We need the cylinder of a three-jaw air gripper, 1,000 a year. Depths (mm) run back from its front face, angles from jaw 1.

- Front: guide with a 39.9 spigot, 5 long, O-ring for a 40 bore. M4 screws enter 6.5 at 0/120/240°, a 3 mm pin enters 4 at 90°.
- Inside: 40 bore piston, loaded from the rear, working between depths 6.5 and 22.
- Cap: 41.9 diameter, depth 23 to 28, O-ring for a 42 seat, then a 42 × 1.75 retaining ring.
- Rear, at 34: housing with a 41.9 pilot, 3.6 long. M4 screws enter 6.5 at 0/120/240°, a 4 mm pin enters 4 at 150°.

Screws and pins lie on a 52 circle; customers' M4 screws pass through it at 60/180/300°. Air at 0.6 MPa comes through M5 fittings at 270°. Two 4 mm round switches slide in lengthwise at ±20°, on radius 26. Stay inside 72 diameter.

Two switch grooves with narrow necks run the full length, so I put them in an extruded section of 6063-T6: 4.2 mm round behind a 3.2 mm neck. The bar is sawn to 34 mm, bored, honed and hard anodised, and the bore is polished for the piston seal.

An outside of 62 mm leaves 11 mm round the bore, enough for the 52 mm screw circle. The grooves come within 2.9 mm of the cap's seat; at 0.6 MPa the hoop stress there is only 0.6 × 21/2.9 = 4.3 MPa. M4 threads are 10 mm deep for screws that enter 6.5.

The ports feed 1.5 mm drillings at depths 5.75 and 22.5, one each side of the piston. At the rear one the bore widens to 40.9 mm, so the piston seal goes in past the drilling without touching its edge. Cones at the bore mouths squeeze the seals gradually.

The part in FreeCAD (millimetres):

```python
"""Body."""

import math
import FreeCAD as App
import Part
from FreeCAD import Vector

JAWS = (0, 120, 240)
BETWEEN_JAWS = (60, 180, 300)
EDGE, LEAD = 0.3, 0.5  # chamfers: a broken edge, a lead-in
SEAL_LEAD, SEAL_LEAD_ANGLE = 0.8, 30  # the cone over which a seal slides in
SEAL_FLARE = 2 * SEAL_LEAD * math.tan(math.radians(SEAL_LEAD_ANGLE))  # by how much that cone changes a diameter
DRILL_POINT = 140  # carbide drills
M4 = (4, 0.7, 3.3)  # diameter, pitch, drill
M5 = (5, 0.8, 4.2)
DRILL_PAST = 3  # pitches drilled beyond a blind thread
M4_CLEAR = 4.5
CAP_CLIP_BORE, CAP_CLIP_GROOVE, CAP_CLIP_SLOT = 42, 44.5, 1.85
BORE = 40
STROKE = 5
BOLT_CIRCLE = 52
GUIDE_L = 22
SPIGOT_L = 5
PIN_D = 3
PIN_DEPTH = 5
PIN_ANGLE = 90
BODY_D, BODY_L = 62, 34
BODY_Z = -GUIDE_L
SWITCH_ANGLES, SWITCH_NECK, SWITCH_MOUTH_R = (-20, 20), 3.2, 28.4
SWITCH_D, SWITCH_R = 4.2, 26  # groove for 4 mm round solid-state switches
SEAT_DEPTH, CLIP_DEPTH = 11, 6  # from the rear face to the cap's shoulder and to its back
GALLERY_L = 1.4  # the bore is wider at the rear port, so that the piston seal passes the drilling untouched
BODY_TAP = 10
PORT_ANGLE, PORT_FACE_D, PORT_FACE_R, PORT_TAP, ORIFICE = 270, 9, 30.5, 5, 1.5  # M5 x 0.8 air ports
DOWEL_D = 4
DOWEL_DEPTH = 5
DOWEL_ANGLE = 150
CAP_T = SEAT_DEPTH - CLIP_DEPTH
CAP_Z = BODY_Z - BODY_L + CLIP_DEPTH
CAP_BOSS_H = 1
PISTON_T = 10.5
PISTON_Z = CAP_Z + CAP_T + CAP_BOSS_H
CLOSE_PORT_Z = (BODY_Z - SPIGOT_L + PISTON_Z + PISTON_T + STROKE) / 2
OPEN_PORT_Z = PISTON_Z - CAP_BOSS_H / 2
X, Y, Z = Vector(1, 0, 0), Vector(0, 1, 0), Vector(0, 0, 1)


def polar(r, angle):
    return r * math.cos(math.radians(angle)), r * math.sin(math.radians(angle))


def on_circle(d, angles, z=0, flip=False):
    """Places on a bolt circle; flipped ones look toward -z."""
    return [App.Placement(Vector(*polar(d / 2, a), z), App.Rotation(X, 180 * flip)) for a in angles]


def placed(shape, places):
    """A copy of the shape at each place."""
    return [shape.transformed(p.toMatrix()) for p in places]


def turned(*points):
    """A solid of revolution through (diameter, z) points."""
    corners = [Vector(d / 2, 0, z) for d, z in points]
    profile = Part.Face(Part.makePolygon(corners + corners[:1]))
    return profile.revolve(Vector(0, 0, 0), Z, 360)


def groove(inner, outer, z, width):
    """The room of a ring groove, centred on z."""
    return turned((inner, z - width / 2), (outer, z - width / 2), (outer, z + width / 2), (inner, z + width / 2))


def point_length(d):
    return d / 2 / math.tan(math.radians(DRILL_POINT / 2))


def blind_hole(d, depth):
    """A chamfered hole down from z = 0 that ends in the drill's point."""
    return turned((0, 0), (d + 2 * EDGE, 0), (d, -EDGE), (d, -depth), (0, -depth - point_length(d)))


def through_hole(d, depth):
    """A hole down from z = 0, with chamfered mouths."""
    return turned((0, 0), (d + 2 * EDGE, 0), (d, -EDGE), (d, EDGE - depth), (d + 2 * EDGE, -depth), (0, -depth))


def tapped_hole(thread, depth):
    """A countersunk blind thread down from z = 0."""
    d, pitch, drill = thread
    drilled = depth + DRILL_PAST * pitch
    return turned((0, 0), (d + 2 * EDGE, 0), (d, -EDGE), (d, -depth), (drill, -depth), (drill, -drilled), (0, -drilled - point_length(drill)))


def switch_groove(neck, mouth_r, round_d):
    """A groove that opens toward +x: round bottom, neck, and a V mouth."""
    flare = BODY_D / 2 + 2 - mouth_r
    points = [(SWITCH_R, -neck / 2), (mouth_r, -neck / 2), (mouth_r + flare, -neck / 2 - flare), (mouth_r + flare, neck / 2 + flare), (mouth_r, neck / 2), (SWITCH_R, neck / 2)]
    corners = [Vector(x, y, -BODY_L) for x, y in points]
    mouth = Part.Face(Part.makePolygon(corners + corners[:1])).extrude(Vector(0, 0, BODY_L))
    return Part.makeCylinder(round_d / 2, BODY_L, Vector(SWITCH_R, 0, -BODY_L)).fuse(mouth)


def port_place(z):
    """A port's spot face in the body's coordinates, looking outward."""
    around = App.Placement(Vector(0, 0, 0), App.Rotation(Z, PORT_ANGLE))
    return around * App.Placement(Vector(PORT_FACE_R, 0, z - BODY_Z), App.Rotation(Y, 90))


def body_bore():
    """From the rear face: the cap's seat, its shoulder, the gallery of the rear port, and the cylinder's mouth."""
    seat, shoulder = CAP_CLIP_BORE, SEAT_DEPTH - BODY_L
    return [(seat + SEAL_FLARE, -BODY_L), (seat, SEAL_LEAD - BODY_L), (seat, shoulder), (BORE + SEAL_FLARE, shoulder), (BORE + SEAL_FLARE, shoulder + GALLERY_L), (BORE, shoulder + GALLERY_L + SEAL_LEAD)]


seat, clip = CAP_CLIP_BORE, CLIP_DEPTH - BODY_L
body = turned((0, -BODY_L), (BODY_D - 2 * LEAD, -BODY_L), (BODY_D, LEAD - BODY_L), (BODY_D, -LEAD), (BODY_D - 2 * LEAD, 0), (0, 0))
for angle in SWITCH_ANGLES:
    place = App.Placement(Vector(0, 0, 0), App.Rotation(Z, angle))
    body = body.cut(switch_groove(SWITCH_NECK, SWITCH_MOUTH_R, SWITCH_D).transformed(place.toMatrix()))

# Cylinder and cap seat, each with a lead-in for its seals
body = body.cut(turned((0, -BODY_L), *body_bore(), (BORE, -SEAL_LEAD), (BORE + SEAL_FLARE, 0), (0, 0)))
# The circlip's groove; its unloaded edge is coned for the cap's O-ring
body = body.cut(groove(BORE, CAP_CLIP_GROOVE, clip - CAP_CLIP_SLOT / 2, CAP_CLIP_SLOT))
body = body.cut(turned((0, clip), (seat + SEAL_FLARE, clip), (seat, clip + SEAL_LEAD), (0, clip + SEAL_LEAD)))

holes = placed(through_hole(M4_CLEAR, BODY_L), on_circle(BOLT_CIRCLE, BETWEEN_JAWS))
holes += placed(tapped_hole(M4, BODY_TAP), on_circle(BOLT_CIRCLE, JAWS) + on_circle(BOLT_CIRCLE, JAWS, -BODY_L, flip=True))
holes += placed(blind_hole(PIN_D, PIN_DEPTH), on_circle(BOLT_CIRCLE, [PIN_ANGLE]))
holes += placed(blind_hole(DOWEL_D, DOWEL_DEPTH), on_circle(BOLT_CIRCLE, [DOWEL_ANGLE], -BODY_L, flip=True))
for hole in holes:
    body = body.cut(hole)

# Air ports, each drilled through to one side of the piston
ports = [port_place(CLOSE_PORT_Z), port_place(OPEN_PORT_Z)]
orifice_l = PORT_FACE_R - BORE / 2 + 1
for tool in (
    Part.makeCylinder(PORT_FACE_D / 2, PORT_TAP),
    tapped_hole(M5, PORT_TAP),
    Part.makeCylinder(ORIFICE / 2, orifice_l, Vector(0, 0, -orifice_l)),
):
    for cutter in placed(tool, ports):
        body = body.cut(cutter)

result = body.removeSplitter()
Part.show(result)
```
